This upper deck of a remote-control camera car carries the sprung camera platform, 76 mm above the chassis plate. Datum: its centre, x lengthwise, in mm.
- Frame below, M4 from above: (±25, ±171), (±158, ±135.9), (±174, ±130.1), (±200, ±40), (±255, ±13), (±277, ±13).
- Six isolator feet on top, M4 from below: (±11, ±155), (±149.3, ±109.6), (±163.5, ±92.8). Each bears about 100 N in a bump.
- Speed controller, M4: (163, 0), (233, 0). Battery plug, M4: (52, 146.5), (72, 146.5).
- Cable ties near (±53, −132).
- Hands and leads must reach the drive and batteries through the middle.
- Suspension ribs stand at x = ±289. Wheels and wishbones sweep outside a line from (190, 130) to (255, 40), in every quadrant.
- Outdoor use; 100 a year.

Everything mates on two parallel faces, so a flat plate does the job: 4 mm 6061-T6, cut by laser, countersunk and tapped in a jig, then anodised. The thickness suits the M4 countersinks, which are 2.2 mm deep. Strength asks for less: 100 N between the side screws, 50 mm apart, gives 1,250 N mm ÷ 149 mm³ = 8 MPa.

The plate is 570 × 356 mm. An opening of 292 × 244 mm gives access to the drive and leaves bands 56 mm wide at the sides. Toward each end the outline narrows to a 48 mm tongue, which keeps clear of the wishbones and stops 4 mm short of the rib. Frame screws are countersunk from above and isolator screws from below, so both faces stay flush. Two pairs of 3.5 mm holes take the cable ties. There are also twelve 30 × 6 mm slots.

The part in FreeCAD (millimetres):

```python
"""Main deck."""

import FreeCAD as App
import Part
from FreeCAD import Vector
from math import atan2, cos, degrees, radians, sin, tan

MIDDLE_X = 300
PLATE = 4
CLEAR = {3: 3.4, 4: 4.5, 5: 5.5, 6: 6.6}
NOSE_W, NOSE_END = 24, 15  # half the width of the deck's tongues, and how far short of the axles, at x = ±MIDDLE_X, they end
MAIN_EDGE = [(0, 178), (31, 178, 6), (100, 145, 20), (158, 145, 6), (181, 137, 3), (182, 123, 3), (248, 36, 8), (254, NOSE_W, 4)]
DECK_OPENING = [(0, 122), (35, 122, 10), (70, 103, 10), (128, 103, 6), (146, 80, 6), (146, 0)]
DECK_SLOTS, DECK_SLOT = [(76, 130), (97, 127), (118, 125)], (30, 6, 48)
SIDE_PILLAR_Y, SIDE_PILLAR_SPAN = 171, 50
CORNER_PILLAR, CORNER_PILLAR_SPAN, CORNER_PILLAR_ANGLE = (166, 133), 17, -20
WEDGE_SCREW = (-23, 11)
SIDE_ISOLATOR_Y = 178
CORNER_ISOLATOR = (174, 116)
CORNER_ISOLATOR_ANGLE = 40
BOX_SCREW = (45, 13)
BOX_INNER_SCREW = (23, 13)
POST_X = 100
POST_Y = 40
ESC_X = 198
ESC_EAR = 35
SIGNAL_D = 2.5
LEAD_TIE_AT = (53, -132)
TIE_T = 1
TIE_HOLE = 3.5
TIE_SPAN = 3 * SIGNAL_D + 0.5 + TIE_T
PLUG_AT = (62, 130)
PLUG_EAR = (10, 16.5)
UP, DOWN = Vector(0, 0, 1), Vector(0, 0, -1)


def outline(points):
    """A closed polygon; the third number rounds each corner."""
    arcs = []
    for before, (x, y, radius), after in zip(points[-1:] + points[:-1], points, points[1:] + points[:1]):
        corner = Vector(x, y, 0)
        a = (Vector(before[0], before[1], 0) - corner).normalize()
        b = (Vector(after[0], after[1], 0) - corner).normalize()
        half = a.getAngle(b) / 2
        reach = radius / tan(half)
        middle = corner + (a + b).normalize() * (radius / sin(half) - radius)
        arcs.append((corner + a * reach, middle, corner + b * reach))
    edges = []
    for arc, following in zip(arcs, arcs[1:] + arcs[:1]):
        edges.append(Part.Arc(*arc).toShape())
        edges.append(Part.LineSegment(arc[2], following[0]).toShape())
    return Part.Face(Part.Wire(edges))


def both_x(points):
    """Half an outline, completed by its mirror image in x."""
    return [p for p in points if p[0]] + [(-p[0], *p[1:]) for p in points[::-1] if p[0]]


def both_y(points):
    return [p for p in points if p[1]] + [(p[0], -p[1], *p[2:]) for p in points[::-1] if p[1]]


def four(*points):
    """Places mirrored into all four quadrants."""
    return sorted({(sx * x, sy * y) for x, y in points for sx in (1, -1) for sy in (1, -1)})


def polar(radius, count, start=0):
    return [(radius * cos(radians(start + 360 * k / count)), radius * sin(radians(start + 360 * k / count))) for k in range(count)]


def on_top(z, points, way=UP):
    """Places for holes; each looks out of the metal."""
    return [(Vector(x, y, z), way) for x, y in points]


def drilled(places, d, depth):
    return [Part.makeCylinder(d / 2, depth, at, way * -1) for at, way in places]


def countersunk(places, size, depth):
    head, bore = 1.12 * size, CLEAR[size] / 2
    sink = head - bore
    tools = []
    for at, way in places:
        into = way * -1
        cone = Part.makeCone(head, bore, sink, at, into)
        tools.append(cone.fuse(Part.makeCylinder(bore, depth - sink, at + into * sink, into)))
    return tools


def slots(rows, width):
    """Slots (x, y, length, angle), mirrored into all four quadrants."""
    tools = []
    r = width / 2
    for x, y, length, angle in rows:
        h = length / 2 - r
        wire = Part.Wire([
            Part.LineSegment(Vector(-h, -r, 0), Vector(h, -r, 0)).toShape(),
            Part.Arc(Vector(h, -r, 0), Vector(h + r, 0, 0), Vector(h, r, 0)).toShape(),
            Part.LineSegment(Vector(h, r, 0), Vector(-h, r, 0)).toShape(),
            Part.Arc(Vector(-h, r, 0), Vector(-h - r, 0, 0), Vector(-h, -r, 0)).toShape(),
        ])
        slot = Part.Face(wire).extrude(UP * PLATE)
        for px, py in four((x, y)):
            place = App.Placement(Vector(px, py, 0), App.Rotation(UP, angle if px * py > 0 else -angle))
            tools.append(slot.transformed(place.toMatrix()))
    return tools


def turn(point, angle):
    return (point[0] * cos(radians(angle)) - point[1] * sin(radians(angle)), point[0] * sin(radians(angle)) + point[1] * cos(radians(angle)))


MAIN_ISOLATORS = [(0, s * SIDE_ISOLATOR_Y, s * 90) for s in (1, -1)] + [(x, y, degrees(atan2(y / abs(y) * sin(radians(CORNER_ISOLATOR_ANGLE)),
                                                                                             x / abs(x) * cos(radians(CORNER_ISOLATOR_ANGLE))))) for x, y in four(CORNER_ISOLATOR)]


def wedge_screws(isolators):
    along, across = WEDGE_SCREW
    return [(x + turn((along, s * across), a)[0], y + turn((along, s * across), a)[1]) for x, y, a in isolators for s in (1, -1)]


CORNER_PILLAR_SCREWS = [(CORNER_PILLAR[0] + x, CORNER_PILLAR[1] + y) for x, y in polar(CORNER_PILLAR_SPAN / 2, 2, CORNER_PILLAR_ANGLE)]
MAIN_SCREWS = four((SIDE_PILLAR_SPAN / 2, SIDE_PILLAR_Y), *CORNER_PILLAR_SCREWS, (MIDDLE_X - BOX_SCREW[0], BOX_SCREW[1]), (MIDDLE_X - POST_X, POST_Y))
MAIN_TIP_SCREWS = four((MIDDLE_X - BOX_INNER_SCREW[0], BOX_INNER_SCREW[1]))
ESC_SCREWS = [(ESC_X + e * ESC_EAR, 0) for e in (1, -1)]
PLUG_SCREWS = [(PLUG_AT[0] + x, PLUG_AT[1] + y) for x, y in both_x([PLUG_EAR])]
TIE_HOLES = both_x([(LEAD_TIE_AT[0], LEAD_TIE_AT[1] + s * TIE_SPAN / 2) for s in (1, -1)])

plate = outline(both_x(both_y([*MAIN_EDGE, (MIDDLE_X - NOSE_END, NOSE_W, 3)]))).extrude(UP * PLATE)
plate = plate.cut(outline(both_x(both_y(DECK_OPENING))).extrude(UP * PLATE))
plate = plate.cut(slots([(x, y, DECK_SLOT[0], DECK_SLOT[2]) for x, y in DECK_SLOTS], DECK_SLOT[1]))
plate = plate.cut(countersunk(on_top(PLATE, MAIN_SCREWS + MAIN_TIP_SCREWS), 4, PLATE))
plate = plate.cut(drilled(on_top(PLATE, TIE_HOLES), TIE_HOLE, PLATE))
plate = plate.cut(countersunk(on_top(0, wedge_screws(MAIN_ISOLATORS), DOWN), 4, PLATE))
plate = plate.cut(drilled(on_top(PLATE, ESC_SCREWS + PLUG_SCREWS), 4, PLATE))  # M4

result = plate
Part.show(result)
```
